This is the frame of a 50 kg welding power source that is lifted by its lid. Measure x from the lid's front edge, y from the middle, z from the floor. An inverter of 32 kg takes M6 screws at x = 180 and 500, y = ±90; feet 30 mm high stand at x = 100 and 540, y = ±112. Side panels lie outside y = ±143.5; the lid rests at z = 474.5, its front screws at x = 63, z = 454. The front, at x = 27, holds two 31 mm keyed welding sockets (y ±92, z 82), a control socket between them, two 96 × 46 mm meters (y 70, z 382 and 436), three knobs, three lamps and six louvres. The back, at x = 653.5, holds a fan on a 162 mm circle at z = 200, a breaker, a mains gland and a remote socket. The floor also takes two M6 earth studs with 11 mm washers: at x = 600, y = 110 for the mains earth, and at x = 580, y = −114 for the inverter's earth wire. Yearly: 200.

Nearly everything mounts on the front, the floor or the back, so those three are one strip of 1.5 mm DC01 bent into a U, 287 mm wide. Their holes are cut in one laser run and keep their places to each other, and no seam lies under the 32 kg inverter.

The floor sits on the feet at z = 30. The inverter's screws lie within the feet's span across, so the thin floor is not asked to carry it far.

In lifting, load comes down from the lid. The front wall therefore has flanges along both sides which, at the top, run back to x = 73 to take the lid's front screws at x = 63. Further flanges turn in at the top of both end walls.

The fan's opening is two columns of slots within a 148 mm circle, so the sheet itself is the guard. The part is brushed flat, bent and powder coated. On the floor's upper face a spot 14 mm across is masked round each earth stud's hole, because the studs' washers must bear on bare steel: paint there could break the protective earth.

The part in build123d (millimetres):

```python
"""Welder chassis."""

import math
from functools import cache
from build123d import *

CLEAR = {3: 3.4, 4: 4.5, 5: 5.5, 6: 6.6, 8: 9, 10: 11, 12: 13.5}  # ISO 273 medium


def polar(r, angle, centre=(0, 0)):
    return centre[0] + r * math.cos(math.radians(angle)), centre[1] + r * math.sin(math.radians(angle))


def ring(circle, count, first=0, centre=(0, 0), step=None):
    return tuple(polar(circle / 2, first + k * (step or 360 / count), centre) for k in range(count))


def grid(us, vs):
    return tuple((u, v) for u in us for v in vs)


def both(size, middle=0):
    return middle - size, middle + size


SHEET = 1.5
TAPPING_PILOT, SMALL_PILOT, LARGE_PILOT = 3.2, 2.3, 3.7  # for ST4.2, ST2.9 and ST4.8
TRUNK_D = 25
ARM_CONDUIT_D = 21
WELD_PACK_D = 25
WELDER_L = 655
WELDER_HALF = 145
WELDER_FLOOR = 30
WELDER_H = 477
PANEL_X = 27
LID_T = 2.5  # the handles lift the whole power source by it
WELDER_LID_SCREWS = grid((63, 330, 597), [454])
WELDER_SIDE_SCREWS = (150, 330, 490)
WELDER_BACK_SCREWS = (70, 200, 330, 450)
LOUVRES = 6
LOUVRE_Z = 128
LOUVRE_PITCH = 36
LOUVRE_SCREW_Y = 128
WELDER_FEET = grid((100, 540), both(112))
METERS, METER_SIZE, LAMPS, KNOBS = grid([70], (436, 382)), (96, 46), grid((-10, -41, -72), [449]), grid((-10, -60, -110), [396])
WELDER_PLUS, WELDER_CONTROL, WELDER_MINUS = grid((92, 0, -92), [82])
WELD_HOLE = 31
WELD_KEY = (5, 18)
SOCKET_SPOTS = grid(both(13.5), both(13.5))
MODULE_SPOTS, EARTH_AT, REMOTE_AT = grid((180, 500), both(90)), (600, 110), (5, 322)
FAN_AT = (0, 200)
BREAKER_AT = (-60, 390)
MAINS_AT = (70, 390)
FAN_CIRCLE, FAN_BORE = 162, 148  # round 17251 frame
FAN_SPOTS = ring(FAN_CIRCLE, 4, 45, FAN_AT)
BOND_AT = (580, -114)
GLANDS = {"Box gland": (50, TRUNK_D), "Elbow gland": (32, ARM_CONDUIT_D), "Feeder gland": (32, WELD_PACK_D), "Mains gland": (25, 15)}
CUT, KEEP = Mode.SUBTRACT, Mode.INTERSECT


def spot(axis, level, u=0, v=0):
    return Vector({"X": (level, u, v), "Y": (u, level, v), "Z": (u, v, level)}[axis[-1]])


def plane_at(axis, level):
    return {"X": Plane.YZ.offset(level), "Y": Plane.XZ.offset(-level), "Z": Plane.XY.offset(level)}[axis]


def joined(arcs):
    """A sketch bounded by these points and three-point arcs, with straight lines between them."""
    with BuildSketch() as sketch:
        with BuildLine():
            for arc, after in zip(arcs, arcs[1:] + arcs[:1]):
                if len(arc) == 3:
                    ThreePointArc(*arc)
                if (arc[-1] - after[0]).length > 1e-6:
                    Line(arc[-1], after[0])
        make_face()
    return sketch.sketch


def outline(*corners):
    """A polygon of corners (u, v) or (u, v, radius)."""
    points, arcs = [Vector(*c[:2]) for c in corners], []
    for k, (corner, p) in enumerate(zip(corners, points)):
        radius = corner[2] if len(corner) > 2 else 0
        a, b = (points[k - 1] - p).normalized(), (points[(k + 1) % len(points)] - p).normalized()
        half = math.radians(a.get_angle(b)) / 2
        arcs.append([p + a * radius / math.tan(half), p + (a + b).normalized() * (radius / math.sin(half) - radius), p + b * radius / math.tan(half)] if radius else [p])
    return joined(arcs)


def rect(us, vs, radius=0):
    return outline((us[0], vs[0], radius), (us[1], vs[0], radius), (us[1], vs[1], radius), (us[0], vs[1], radius))


def discs(d, *spots):
    with BuildSketch() as sketch:
        with Locations(*(spots or [(0, 0)])):
            Circle(d / 2)
    return sketch.sketch


def pads(w, h, *spots, radius=0):
    with BuildSketch() as sketch:
        with Locations(*(spots or [(0, 0)])):
            RectangleRounded(w, h, radius) if radius else Rectangle(w, h)
    return sketch.sketch


def slots(length, width, *spots, angle=0):
    with BuildSketch() as sketch:
        with Locations(*spots):
            SlotOverall(length, width, rotation=angle)
    return sketch.sketch


def prism(axis, start, end, sketch, mode=Mode.ADD, taper=0):
    """Extrudes a sketch along an axis from one level to another."""
    along = spot(axis, end - start).normalized()
    faces = [plane_at(axis, start) * face for face in sketch.faces()]
    extrude([face if face.normal_at().dot(along) > 0 else -face for face in faces], abs(end - start), dir=along, taper=taper, mode=mode)


def folded(axis, start, end, path, t=SHEET):
    """Bent sheet: path is one face, the metal lies to its left, and the inner radius is the thickness."""
    points = [Vector(*p) for p in path]
    lefts = [Vector(a.Y - b.Y, b.X - a.X).normalized() for a, b in zip(points, points[1:])]
    near, far = [], []
    for p, a, b in zip(points, lefts[:1] + lefts, lefts + lefts[-1:]):
        turn, q = a.cross(b).Z, p + (a + b) * (t / (1 + a.dot(b)))
        radii = (0, 0) if abs(turn) < 1e-6 else (2 * t, t) if turn > 0 else (t, 2 * t)
        near.append((p.X, p.Y, radii[0]))
        far.append((q.X, q.Y, radii[1]))
    prism(axis, start, end, outline(*near, *far[::-1]))


def flange(axis, start, end, path, t=SHEET):
    """A tab bent from an edge, with a relief at each end."""
    prism(axis, start - 2, end + 2, pads(4 * t + 2, 4 * t + 2, path[1]), CUT)
    folded(axis, start, end, path, t)


WELDER_INSIDE = WELDER_HALF - SHEET
WELDER_BACK = WELDER_L - SHEET
WELDER_DECK = WELDER_FLOOR + SHEET
LOUVRE_LEVELS = [LOUVRE_Z + k * LOUVRE_PITCH for k in range(LOUVRES)]
LOUVRE_SPOTS = grid(both(LOUVRE_SCREW_Y), [14])
SIDE_SCREW_Y = WELDER_HALF - 12


def socket_spots(y, z):
    return [(y + u, z + v) for u, v in SOCKET_SPOTS]


def fan_grille():
    """Two columns of slots fill the fan's circle."""
    with BuildSketch() as grille:
        for v in range(-70, 71, 10):
            reach = math.sqrt((FAN_BORE / 2) ** 2 - v ** 2)
            add(slots(reach - 2, 7.5, *grid(both(reach / 2 + 1, FAN_AT[0]), [FAN_AT[1] + v])))
    return grille.sketch


@cache
def make_welder_chassis():
    high, half, ear = WELDER_H - LID_T, WELDER_INSIDE, WELDER_LID_SCREWS[0][0] + 10
    with BuildPart() as piece:
        folded("Y", -half, half, [(PANEL_X, high), (PANEL_X, WELDER_FLOOR), (WELDER_BACK, WELDER_FLOOR), (WELDER_BACK, high)])
        prism("X", 0, WELDER_L, rect(both(half), (0, high), 3), KEEP)
        # The front wall's flanges take the lid's first screws, and the sides are screwed to the back wall
        flange("Z", 64, high - 7, [(ear, half), (PANEL_X, half), (PANEL_X, half - 10)])
        flange("Z", 64, high - 7, [(PANEL_X, 10 - half), (PANEL_X, -half), (ear, -half)])
        prism("Y", -half, half, outline((PANEL_X + 18, 60), (ear, 60), (ear, high - 36), (PANEL_X + 18, high - 90)), CUT)
        prism("Y", -half, half, discs(LARGE_PILOT, WELDER_LID_SCREWS[0]), CUT)
        flange("Y", *both(half - 10), [(PANEL_X + 16, high), (PANEL_X, high), (PANEL_X, high - 10)])
        flange("Y", *both(half - 10), [(WELDER_BACK, high - 10), (WELDER_BACK, high), (WELDER_BACK - 16, high)])
        prism("Z", WELDER_DECK + 4, high, pads(8, 4, *grid([WELDER_BACK], both(half))), CUT)  # clears the sides' bends
        front = (pads(*METER_SIZE, *METERS), discs(10, *LAMPS), discs(10, *KNOBS), discs(20.5, WELDER_CONTROL), discs(SMALL_PILOT, *socket_spots(*WELDER_CONTROL)),
                 discs(WELD_HOLE, WELDER_PLUS, WELDER_MINUS), *[rect(both(WELD_KEY[0] / 2, y), (z, z + WELD_KEY[1])) for y, z in (WELDER_PLUS, WELDER_MINUS)],
                 slots(110, 10, *grid(both(60), [z - 1 for z in LOUVRE_LEVELS])), discs(CLEAR[4], *[(y, z + v) for y, v in LOUVRE_SPOTS for z in LOUVRE_LEVELS]))
        back = (fan_grille(), discs(CLEAR[5], *FAN_SPOTS), discs(CLEAR[4], *grid([BREAKER_AT[0]], both(36, BREAKER_AT[1]))), discs(TAPPING_PILOT, *grid(both(SIDE_SCREW_Y), WELDER_BACK_SCREWS)),
                pads(55, 46, BREAKER_AT), discs(20.5, REMOTE_AT), discs(SMALL_PILOT, *socket_spots(*REMOTE_AT)), discs(GLANDS["Mains gland"][0] + 0.5, MAINS_AT))
        floor = (discs(CLEAR[4], *grid(WELDER_SIDE_SCREWS, both(SIDE_SCREW_Y)), *[(x + dx, y) for x, y in WELDER_FEET for dx in both(12)]), discs(CLEAR[6], *MODULE_SPOTS, EARTH_AT, BOND_AT))
        for axis, level, cuts in (("X", PANEL_X, front), ("X", WELDER_BACK - SHEET, back), ("Z", WELDER_FLOOR, floor)):
            for cut in cuts:
                prism(axis, level, level + SHEET, cut, CUT)
    return piece.part


result = make_welder_chassis()
```
